Needed: 300,000 a year of the cover that closes a micro servo's gear room, guides its output shaft and hangs it on a panel, in damp air. With x along the case and z up from the seam, it sits on a 23.0 x 11.5 mm case whose 0.8 mm high lips reach x ±10.55 and y ±4.8; it takes 1.0 mm screws at (±10.45, ±4.7), reaching z 4.45 at the -x end and 2.15 at the other, panel fixings in 2.0 mm holes at x ±13.75, and a 5.0 x 10.4 mm label at x 7.6. At x -6 wheels turn with radius 4.78 to z 1.8 and 4.67 to z 7.3, under a 4.8 mm shoulder to z 8.12, a 3.9 mm journal (to z 9.3, horn pull 17.7 N at z 12.5) and a 43.2° lug, top z 8.08, centred on -x and stopped at ±96°; at x 0 gears stay within radii 4.96 to z 3.8 and 2.02 to z 8.12, on a 1.0 mm pin (tip z 9.4, side load 30 N); at x 5.85 a pinion of radius 1.45 turns on a motor shaft that ends at z 2.0.

The walls follow the wheels, with about 0.1 mm at the closest tooth tips. That leaves as little as 0.6 mm of plastic, so I mould the part in PA6, which fills such walls in our shop. Only the tall gears need height, so a two-lobed tower rises from a low roof.

The journal runs in a 3.98 mm bore, lengthened to 1.1 mm by a collar. The pin's tip enters a 1.02 mm socket under a small boss, with 0.15 mm left above it so that the seam closes first. One mould core forms both holes, which keeps their spacing. The pin bears on only about 0.8 mm of length: 30 / 0.8 = 38 MPa at stall, to be tested.

Two ribs hang 0.75 mm from the tower's ceiling and overlap the lug by 0.63 mm. The screws form their threads in 0.8 mm pilot holes. Tabs 1.55 thick span 31.5 mm, and a 0.1 mm deep recess places the label across the case; it is 1.1 mm longer than the label, which goes to its +x end.

The part in CadQuery (millimetres):

```python
"""Top case. The seam, from which the brief measures z, lies at z = 14.5 here."""

import math
import cadquery as cq

LENGTH, WIDTH, CORNER_R = 23.0, 11.5, 0.7
UPPER_SEAM = 14.5
ROOF = 19.6
TOWER_TOP = 23.4
EDGE_R = 0.35
DRAFT = 0.5
WALL = 0.9
ROOF_THICK = 0.8
TOWER_ROOF = 0.7
FIT = 0.05
LEAD_IN = 0.2
INSIDE_R = 0.25
CEILING = ROOF - ROOF_THICK
TOWER_CEILING = TOWER_TOP - TOWER_ROOF
OUTPUT_X, PIN_X = -6.0, 0.0
TAB_SPAN, TAB_THICK, TAB_CORNER_R, TAB_EDGE_R = 31.5, 1.55, 1.3, 0.25
TAB_HOLE_D, TAB_HOLE_PITCH = 2.0, 27.5
LARGE_LOBE_R, SMALL_LOBE_R, LOBE_BLEND_R, TOWER_FOOT_R = 5.45, 3.05, 2.0, 0.15
COLLAR_D, COLLAR_TOP_D, COLLAR_HIGH = 5.7, 4.6, 0.4
BOSS_D, BOSS_TOP, BOSS_EDGE_R = 1.9, 24.5, 0.25
RECESS_X, RECESS_LONG, RECESS_WIDE, RECESS_DEEP = 7.15, 6.1, 10.6, 0.1
LABEL_CORNER_R = 0.5
TIP_ROOM = 0.12  # between tooth tips and walls
STOP_RIB_ANGLE, STOP_RIB_HIGH = 20, 0.75
SCREW_X, SCREW_Y = 10.45, 4.7
SCREW_PITCH = 0.3
SCREW_HOLE_D, PILOT_D, PILOT_DEEP, SCREW_BOSS_R = 1.1, 0.8, 4.7, 1.2
FIRST_WHEEL_TIP_R, SECOND_WHEEL_TIP_R = 4.96, 4.78
THIRD_PINION_TIP_R, OUTPUT_WHEEL_TIP_R = 2.02, 4.67
OUTPUT_WHEEL_TEETH = 25
BORE_PLAY = 0.02
BORE_CHAMFER = 0.1
PIN_D = 1.0
PIN_LONG = 12
PIN_Z = 11.9
PIN_END_ROOM = 0.15  # over the tip of the longest pin, so that the seam shuts first
SPLINE_D = 3.9
JOURNAL_PLAY, SHOULDER_D = 0.08, 4.8
TRAVEL, OVERTRAVEL = 90, 6  # the controller's limit each way, and how far beyond it the hard stops lie
LUG_ANGLE = 3 * 360 / OUTPUT_WHEEL_TEETH
CORNERS = [(sx * SCREW_X, sy * SCREW_Y) for sx in (-1, 1) for sy in (-1, 1)]


def drafted(outline, start, end, end_r):
    """A prism of the outline from height start up to height end, which narrows on its way by the draft angle; end_r rounds its end."""
    return (
        cq.Workplane("XY", origin=(0, 0, start))
        .placeSketch(outline)
        .extrude(end - start, taper=DRAFT)
        .faces(">Z")
        .edges()
        .fillet(end_r)
    )


def rounded(length, width, corner_r):
    """A rectangle with round corners."""
    return cq.Sketch().rect(length, width).vertices().fillet(corner_r).reset()


def room_outline(*reliefs):
    """The inside of the case at the seam. Circles (x, radius) relieve the walls beside the wheels."""
    room = cq.Sketch().rect(LENGTH - 2 * WALL, WIDTH - 2 * WALL)
    for x, radius in reliefs:
        room = room.push([(x, 0)]).circle(radius).reset()
    room = room.push(CORNERS).circle(SCREW_BOSS_R, mode="s").reset().clean()
    return room.vertices().fillet(INSIDE_R + FIT).reset()


def lobes(large_r, small_r, blend_r):
    """The outline of the gear tower."""
    return (
        cq.Sketch()
        .push([(OUTPUT_X, 0)])
        .circle(large_r)
        .reset()
        .push([(PIN_X, 0)])
        .circle(small_r)
        .reset()
        .clean()
        .vertices(">Y or <Y")
        .fillet(blend_r)
        .reset()
    )


def polar(radius, angle):
    return radius * math.cos(math.radians(angle)), radius * math.sin(math.radians(angle))


def bore(radius, deep, mouth_r, mouth_deep):
    """The room of a hole that goes up from the origin, with a conical mouth."""
    return (
        cq.Workplane("XZ")
        .polyline([(0, 0), (mouth_r, 0), (radius, mouth_deep), (radius, deep), (0, deep)])
        .close()
        .revolve(360, (0, 0, 0), (0, 1, 0))
    )


def top_skin():
    """The outside of the top case: box, tabs, tower, collar and pin boss."""
    tabs = (
        drafted(rounded(TAB_SPAN, WIDTH, TAB_CORNER_R), UPPER_SEAM, UPPER_SEAM + TAB_THICK, TAB_EDGE_R)
        .faces(">Z")
        .workplane(origin=(0, 0, 0))
        .rarray(TAB_HOLE_PITCH, 1, 2, 1)
        .hole(TAB_HOLE_D)
    )
    tower = (
        drafted(lobes(LARGE_LOBE_R, SMALL_LOBE_R, LOBE_BLEND_R), CEILING, TOWER_TOP, EDGE_R)
        .faces(">Z")
        .workplane(origin=(PIN_X, 0, 0))
        .circle(BOSS_D / 2)
        .extrude(BOSS_TOP - TOWER_TOP)
        .faces(">Z")
        .edges()
        .fillet(BOSS_EDGE_R)
        .union(cq.Solid.makeCone(COLLAR_D / 2, COLLAR_TOP_D / 2, COLLAR_HIGH, cq.Vector(OUTPUT_X, 0, TOWER_TOP)))
    )
    # the blend at the tower's foot runs out where the roof's edge meets the large lobe
    foot = (
        cq.Workplane("XY", origin=(0, 0, ROOF - ROOF_THICK / 2))
        .box(2 * LENGTH, 2 * WIDTH, ROOF_THICK / 2, centered=(True, True, False))
        .union(tower)
        .edges()
        .filter(lambda edge: abs(edge.Center().z - ROOF) < FIT and edge.geomType() != "LINE")
        .fillet(TOWER_FOOT_R)
        .intersect(
            cq.Workplane("XY", origin=(0, 0, ROOF)).box(
                LENGTH - 2 * WALL, WIDTH - 2 * (EDGE_R + 2 * FIT), ROOF_THICK / 2
            )
        )
    )
    recess = (
        cq.Workplane("XY", origin=(RECESS_X, 0, ROOF))
        .placeSketch(rounded(RECESS_LONG, RECESS_WIDE, LABEL_CORNER_R))
        .extrude(-RECESS_DEEP)
    )
    skin = drafted(rounded(LENGTH, WIDTH, CORNER_R), UPPER_SEAM, ROOF, EDGE_R)
    return skin.union(tabs).union(tower).union(foot).cut(recess)


lean = math.tan(math.radians(DRAFT)) * (CEILING - UPPER_SEAM)
tower_r, second_r = OUTPUT_WHEEL_TIP_R + TIP_ROOM + lean, SECOND_WHEEL_TIP_R + TIP_ROOM
bearing_r, socket_r = (SPLINE_D + JOURNAL_PLAY) / 2, (PIN_D + BORE_PLAY) / 2

# Gear room, relieved beside the wheels
room = room_outline((PIN_X, FIRST_WHEEL_TIP_R + TIP_ROOM), (OUTPUT_X, second_r))
tower_room = lobes(tower_r, THIRD_PINION_TIP_R + TIP_ROOM + lean, LOBE_BLEND_R + WALL)
case = (
    top_skin()
    .cut(drafted(room, UPPER_SEAM, CEILING, INSIDE_R))
    .cut(drafted(tower_room, CEILING - INSIDE_R, TOWER_CEILING, INSIDE_R))
)

# Two stop ribs for the output gear's lug
stop = 180 - TRAVEL - OVERTRAVEL - LUG_ANGLE / 2
rib_start, rib_middle = stop - STOP_RIB_ANGLE, stop - STOP_RIB_ANGLE / 2
inner_r, outer_r = SHOULDER_D / 2 + TIP_ROOM, tower_r + TIP_ROOM
rib = (
    cq.Workplane("XY", origin=(OUTPUT_X, 0, TOWER_CEILING))
    .moveTo(*polar(inner_r, rib_start))
    .threePointArc(polar(inner_r, rib_middle), polar(inner_r, stop))
    .lineTo(*polar(outer_r, stop))
    .threePointArc(polar(outer_r, rib_middle), polar(outer_r, rib_start))
    .close()
    .extrude(-STOP_RIB_HIGH)
)
case = case.union(rib).union(rib.mirror("XZ"))

# Output bearing and pin socket
bearing = bore(bearing_r, TOWER_ROOF + COLLAR_HIGH, bearing_r + BORE_CHAMFER, BORE_CHAMFER)
socket = bore(socket_r, PIN_Z + PIN_LONG + PIN_END_ROOM - TOWER_CEILING, socket_r + LEAD_IN, LEAD_IN)
case = case.cut(bearing.translate((OUTPUT_X, 0, TOWER_CEILING))).cut(socket.translate((PIN_X, 0, TOWER_CEILING)))

# Pilot holes for the case screws
pilot = bore(PILOT_D / 2, PILOT_DEEP, SCREW_HOLE_D / 2, SCREW_PITCH)
for x, y in CORNERS:
    case = case.cut(pilot.translate((x, y, UPPER_SEAM)))

result = case
```
